A spacer between a robot's tool flange and its gripper plate, which must stay centred and clocked to each other.

- Flange: ISO 9409-1-40-4-M6, with a 50 mm spigot standing 6 mm proud, a 25 mm centring bore, four M6 threads on a 40 mm circle and a 6 mm dowel hole on the same circle.
- Gripper plate: its seat is a 50 mm recess, 4 mm deep, whose floor lies 32 mm ahead of the flange's front face. It has the same four screw places and dowel hole.
- One set of screws should hold both.
- Load: 80 N m of bending and 56 N m of twist in hard stops.
- Every gram here hangs at the end of the arm.
- Coolant spray. 800 a year.

Weight at the hand counts most, so this is 6061-T6, turned from bar. It is 63 mm across, with the 25 mm bore carried through.

At the back, a 50 mm recess, 4 mm deep, slips over the flange's spigot. At the front a 6 mm spigot enters the plate. Both are 2 mm short of touching at their shoulders, so the parts meet only on the end faces, and their 32 mm distance sets the gripper's place.

Four plain 6.6 mm holes let long M6 screws reach from the plate into the flange. Bending pulls 4 × 80 / (4 × 0.04) = 2 kN on each, against a preload of about 14 kN. A reamed 6 mm hole takes one long dowel through all three parts, which clocks them together.

CAD program (build123d, mm):

```python
"""Tool adapter. z points toward the gripper, and the flange's front face lies at z = HAND, not at 0."""

import math
from dataclasses import dataclass
from build123d import *

HAND = 85
PLAY = 0.04
PITCH = {3: 0.5, 4: 0.7, 5: 0.8, 6: 1, 8: 1.25, 10: 1.5, 12: 1.75, 14: 2, 16: 2}
CLEAR = {3: 3.4, 4: 4.5, 5: 5.5, 6: 6.6, 8: 9, 10: 11, 12: 13.5, 16: 18.5}
TOP = Plane.XY  # x, y; z


def polar(radius, angle, at=(0, 0)):
    return at[0] + radius * math.cos(math.radians(angle)), at[1] + radius * math.sin(math.radians(angle))


def circle_of(pcd, count, start=0, at=(0, 0)):
    return [polar(pcd / 2, start + 360 * k / count, at) for k in range(count)]


TOOL_SCREWS, TOOL_DOWEL, TOOL_SPIGOT, TOOL_BORE = circle_of(40, 4, 45), [(20, 0)], 50, 25  # ISO 9409-1-40-4-M6
ADAPTER_D, ADAPTER_FACE = 63, HAND + 32


def outline(points):
    """A sketch through corners (u, v); a third number rounds that corner."""
    if not isinstance(points, list):
        return points
    if sum(a[0] * b[1] - a[1] * b[0] for a, b in zip(points, points[1:] + points[:1])) < 0:
        points = points[::-1]
    with BuildSketch() as sketch:
        Polygon(*[p[:2] for p in points], align=None)
        for p in points:
            if p[2:] and p[2]:
                fillet(sketch.vertices().sort_by_distance((p[0], p[1], 0))[0], p[2])
    return sketch.sketch


def turned(plane, profile, at=(0, 0), mode=Mode.ADD):
    """Revolves corners (radius, height) about the plane's normal."""
    centre = plane.from_local_coords((*at, 0))
    revolve(Plane(centre, plane.x_dir, -plane.y_dir) * outline(profile), Axis(centre, plane.z_dir), mode=mode)


def broken(profile, size=0.5):
    """A lathe profile, listed anticlockwise, with a chamfer on each square outside corner."""
    out = []
    for a, b, c in zip(profile[-1:] + profile[:-1], profile, profile[1:] + profile[:1]):
        into, onward = Vector(b) - Vector(a), Vector(c) - Vector(b)
        cut = min(size, into.length / 3, onward.length / 3)
        into, onward = into.normalized(), onward.normalized()
        square = into.cross(onward).Z > 0.99 and b[0] > 0
        out += [(b[0] - cut * into.X, b[1] - cut * into.Y), (b[0] + cut * onward.X, b[1] + cut * onward.Y)] if square else [b]
    return out


@dataclass
class Holes:
    """Drilled, reamed or tapped holes. sink: diameter and floor of a counterbore or spot face."""
    points: list
    d: float
    top: float
    floor: float
    kind: str = "drill"
    sink: tuple = None
    pitch: float = None
    point: float = 140

    @property
    def lead(self):
        return self.pitch or PITCH[self.d]

    @property
    def pilot(self):
        """Diameter and floor of the drilled hole."""
        if self.kind == "tap":
            return round(self.d - self.lead + 0.01, 1), self.floor - 2 * self.lead
        return (self.d - 0.2, self.floor - 1) if self.kind == "ream" else (self.d, self.floor)

    def sweep(self, plane):
        d, floor = self.pilot
        profile = [(0, floor - d / 2 / math.tan(math.radians(self.point / 2))), (d / 2, floor)]
        if self.kind != "drill":
            profile += [(d / 2, self.floor), (self.d / 2, self.floor)]
        if self.sink:
            profile += [(self.d / 2, self.sink[1]), (self.sink[0] / 2, self.sink[1])]
        with BuildPart() as hole:
            turned(TOP, profile + [(profile[-1][0], self.top + 0.5), (0, self.top + 0.5)])
        with Locations(*[plane.location * Pos(u, v) for u, v in self.points]):
            add(hole.part)


def machine(sides):
    for plane, features in sides:
        with BuildPart() as chips:
            for feature in features:
                feature.sweep(plane)
        add(chips.part, mode=Mode.SUBTRACT)


ADAPTER_PROFILE = broken([(TOOL_BORE / 2, HAND), (TOOL_SPIGOT / 2, HAND), (TOOL_SPIGOT / 2, HAND - 4), (ADAPTER_D / 2, HAND - 4), (ADAPTER_D / 2, ADAPTER_FACE - 6),
                          ((TOOL_SPIGOT - PLAY) / 2, ADAPTER_FACE - 6), ((TOOL_SPIGOT - PLAY) / 2, ADAPTER_FACE), (TOOL_BORE / 2, ADAPTER_FACE)])
ADAPTER_CUTS = [(TOP, [Holes(TOOL_SCREWS, CLEAR[6], ADAPTER_FACE, HAND - 0.5), Holes(TOOL_DOWEL, 6, ADAPTER_FACE, HAND - 0.5, "ream")])]

with BuildPart() as adapter:
    turned(TOP, ADAPTER_PROFILE)
    machine(ADAPTER_CUTS)

result = adapter.part
```
